- One of four propellers that lift a 44 g toy drone; this hand turns anticlockwise seen from above.
- Shaft: steel, 1.0 mm, turning in the motor. It stands 5.2 mm above a fixed collar 8.7 mm across. The collar's top is the datum.
- Duty: 0.11 N of lift in hover near 15,000 rpm; about 0.2 N at 21,000 rpm. The motor gives 1 mN m steadily, 2 mN m at its peak, and never passes 30,000 rpm.
- Room: up to 36 mm from the axis and 15 mm above the collar. The next shafts stand 77.8 mm away.
- It hits walls, furniture and fingers, and must survive. A child pushes a new one on by hand, without glue or tools.
- Two per toy: 200,000 a year.

PP bends in a collision where a stiffer plastic would snap, and it moulds cheaply with hub and blades in one.

Two blades reach 28 mm, leaving 21.8 mm between neighbouring tips. The chord is widest, 8 mm, at mid-span. Pitch falls from 47° in the hub to 11° at the tip, because the tip moves fastest. The outer blade is 0.75 mm thick so that the mould fills to its end. Edges are 0.25 mm thick and the tip's corners are rounded, for fingers.

At 30,000 rpm a blade of about 0.1 g, centred 15 mm out, pulls with 0.0001 x 0.015 x 3,142² = 15 N. Over some 3.4 mm² at the hub that is 4 to 5 MPa, low for PP.

The hub is 4 mm across and 8 mm high with a bullet nose. Its blind bore is 4.5 mm deep, so with the shaft bottomed the hub clears the collar by 0.7 mm. The bore is 0.97 mm with three flats that crush on the shaft, and a cone leads it in.

CAD program (CadQuery, mm):

```python
"""Propeller B. Here z = 0 is the hub's foot, 0.7 mm above the collar's top; COLLAR_TOP, MOTOR_Z and HUB_Z are heights above the ground the toy stands on."""

import math
import cadquery as cq

WALL = 1.0
COLLAR_TOP = 29.3
MOTOR_L = 20
MOTOR_Z = COLLAR_TOP - WALL - MOTOR_L
SHAFT_OUT = 6.2
HUB_Z, HUB_D, HUB_H, HUB_NOSE = 30, 4, 8, 3.6
HUB_BORE, HUB_FLATS = 0.97, 0.9  # pressed on the 1 mm shaft; three crush flats keep the grip in a wide bore
BLADE = [  # radius, chord, pitch angle, thickness, height over the hub's foot; the outer blade is PP's least wall here
    (1.2, 3.5, 47, 1.1, 3), (3.5, 4.7, 38, 0.9, 3), (7, 6.3, 28, 0.8, 3.1), (11, 7.5, 22, 0.75, 3.1),
    (15.5, 8, 18, 0.75, 3.2), (20, 7.7, 15, 0.75, 3.3), (24, 6.8, 13, 0.75, 3.3), (28, 5.3, 11, 0.75, 3.3)]
BLADE_CAMBER, BLADE_EDGE, BLADE_CORNER = 0.04, 0.25, 0.8  # camber as a share of the chord; thickness of both edges; radius of the tip's corners
AEROFOIL = [(-0.5, 0), (-0.42, 0.7), (-0.28, 0.98), (0, 1), (0.3, 1), (0.44, 0.8), (0.5, 0)]  # place on the chord, from the trailing edge, and fullness


def tan(degrees):
    return math.tan(math.radians(degrees))


def steps(first, last, count):
    return [first + (last - first) * k / (count - 1) for k in range(count)]


def blend(table, at):
    """The row at this value of the first column, on smooth curves through the table."""
    k = max(0, min(len(table) - 2, sum(row[0] <= at for row in table) - 1))
    before, a, b, after = table[max(k - 1, 0)], table[k], table[k + 1], table[min(k + 2, len(table) - 1)]
    h = b[0] - a[0]
    t = (at - a[0]) / h
    return [(1 + 2 * t) * (1 - t) ** 2 * a[i] + t * t * (3 - 2 * t) * b[i]
            + h * t * (1 - t) * ((1 - t) * (b[i] - before[i]) / (b[0] - before[0]) - t * (after[i] - a[i]) / (after[0] - a[0]))
            for i in range(1, len(a))]


def curve(points):
    """A spline whose points are evenly numbered, so that the sections of a loft match."""
    return cq.Edge.makeSpline([cq.Vector(*p) for p in points], parameters=list(range(len(points))))


def blade_rows():
    """Sections along the blade; the last ones round the corners of its tip."""
    tip = BLADE[-1][0]
    rows = [(r, *blend(BLADE, r)) for r in steps(BLADE[0][0], tip - 3 * BLADE_CORNER, 11)]
    for turn in (0, 30, 55):
        r = tip - BLADE_CORNER * (math.sin(math.radians(55)) - math.sin(math.radians(turn)))
        chord, *rest = blend(BLADE, r)
        rows.append((r, chord - 2 * BLADE_CORNER * (1 - math.cos(math.radians(turn))), *rest))
    return rows


def camber_point(row, place, up=0.0):
    """A point over the blade's mean line; place runs from -0.5 at the trailing edge to 0.5 at the leading one, the high one, toward +y."""
    radius, chord, angle, _, height = row
    run = chord * math.cos(math.radians(angle))
    arch = BLADE_CAMBER * chord * chord / run * (1 - 4 * place * place)
    return radius, place * run, height + place * run * tan(angle) + arch + up


def blade_section(row):
    """A thin cambered section with a nose and a tail cut square to the same thickness."""
    body = row[3] / math.cos(math.radians(row[2])) - BLADE_EDGE
    top, under = ([camber_point(row, place, side * (BLADE_EDGE + body * full) / 2) for place, full in AEROFOIL] for side in (1, -1))
    return cq.Wire.assembleEdges([
        curve(top),
        cq.Edge.makeLine(cq.Vector(*top[-1]), cq.Vector(*under[-1])),
        curve(under[::-1]),
        cq.Edge.makeLine(cq.Vector(*under[0]), cq.Vector(*top[0])),
    ])


def make_propeller_b():
    """Turns anticlockwise, seen from above."""
    waist, r, depth = HUB_H - HUB_NOSE, HUB_D / 2, MOTOR_Z + MOTOR_L + SHAFT_OUT - HUB_Z
    blade = cq.Workplane(obj=cq.Solid.makeLoft([blade_section(row) for row in blade_rows()]))
    hub = (
        cq.Workplane("XZ")
        .moveTo(r, waist)
        .spline(
            [(0.5, HUB_H)],
            tangents=[(-0.02 * 1.3, 1.3), (-0.7, 0.3 * 0.7)],
            scale=False,
            includeCurrent=True,
        )
        .lineTo(0, HUB_H)
        .lineTo(0, 0.8)
        .lineTo(0.8, 0)
        .lineTo(r - 0.1, 0)
        .close()
        .revolve(360, (0, 0), (0, 1))
    )
    bore = (
        cq.Workplane("XY")
        .circle(HUB_BORE / 2)
        .extrude(depth)
        .intersect(cq.Workplane("XY").polygon(3, 2 * HUB_FLATS).extrude(depth))
    )
    return hub.cut(bore).union(blade).union(blade.rotate((0, 0, 0), (0, 0, 1), 180))


result = make_propeller_b()
```
